This wall closes one end of a vehicle's sealed chassis box. The load deck hangs on the same end, so its fixing passes through the wall. Take the middle of the lower edge as datum, x across.

- It covers the ends of two side plates, each 20 mm thick, with outer faces 410 mm apart. Each has M8 threads at x = ±193, 14 and 62 mm up.
- The deck's hanger bolts on from outside, through the wall, into those threads.
- Floor below: M5 clearance holes at x = 0 and ±165.
- Cover sheet 81 mm above the floor: M5 clearance holes at x = ±176.
- Deck and payload put up to 800 N of weight on this end.
- Rain and mud outside; no water may enter.
- Quantity: 10 a year.

The wall is a clamped spacer as well as a lid: deck hanger, wall and side plate are drawn together by four M8 screws. Each carries 800 / 4 = 200 N across its axis, which the clamped faces hold by friction.

A plain 410 × 81 mm plate of 6061-T6 does this. It is 10 mm thick, because floor and cover screw into its edges and an M5 thread then keeps 2.5 mm on either side. The four through holes are 9 mm, which gives the M8 screws 0.5 mm of play all round to find their threads. Between such a hole and the nearest cover thread, more than 10 mm of metal is left.

There is no other opening, so only the joints need sealing. The outline is profiled from plate, and all holes are drilled in a jig.

CAD program (FreeCAD, mm):

```python
"""End wall."""

import FreeCAD as App
import Part
from FreeCAD import Vector

chassis_half = 205
chassis_z, chassis_top, plate_t = 312, 396, 3
wall_t, wall_h = 10, chassis_top - plate_t - chassis_z
wall_foot_xs = (-165, 0, 165)
hanger_screws = [(x, z) for x in (-193, 193) for z in (326, 374)]
panel_end_screw_x = 176
pitch = {3: 0.5, 4: 0.7, 5: 0.8, 6: 1, 8: 1.25, 10: 1.5}
core = {3: 2.5, 4: 3.3, 5: 4.2, 6: 5, 8: 6.8, 10: 8.5}
clear = {3: 3.4, 4: 4.5, 5: 5.5, 6: 6.6, 8: 9, 10: 11}


def bore(d, z0, z1, points):
    return [Part.makeCylinder(d / 2, z1 - z0, Vector(x, y, z0)) for x, y in points]


def tapped(at, along, size, depth):
    return {"at": Vector(*at), "along": Vector(*along), "d": core[size],
            "depth": depth + 4 * pitch[size], "tap": size, "tap_depth": depth}


def drill(holes):
    """Cutters for tapped holes, each with its drill point."""
    cutters = []
    for hole in holes:
        at, along = hole["at"], hole["along"]
        r, depth = hole["d"] / 2, hole["depth"]
        thread = Part.makeCylinder(hole["tap"] / 2, hole["tap_depth"], at, along)
        shank = Part.makeCylinder(r, depth, at, along)
        point = Part.makeCone(r, 0, 0.6 * r, at + along * depth, along)
        cutters.append(thread.multiFuse([shank, point]).removeSplitter())
    return cutters


def wall_taps(top_xs):
    return ([tapped((x, wall_h, wall_t / 2), (0, -1, 0), 5, 13) for x in top_xs]
            + [tapped((x, 0, wall_t / 2), (0, 1, 0), 5, 11) for x in wall_foot_xs])


end_wall_taps = wall_taps((-panel_end_screw_x, panel_end_screw_x))
end_wall_holes = [(x, z - chassis_z) for x, z in hanger_screws]

part = Part.makeBox(2 * chassis_half, wall_h, wall_t, Vector(-chassis_half, 0, 0))
for cutter in bore(clear[8], 0, wall_t, end_wall_holes) + drill(end_wall_taps):
    part = part.cut(cutter)

result = part.removeSplitter()
Part.show(result)
```
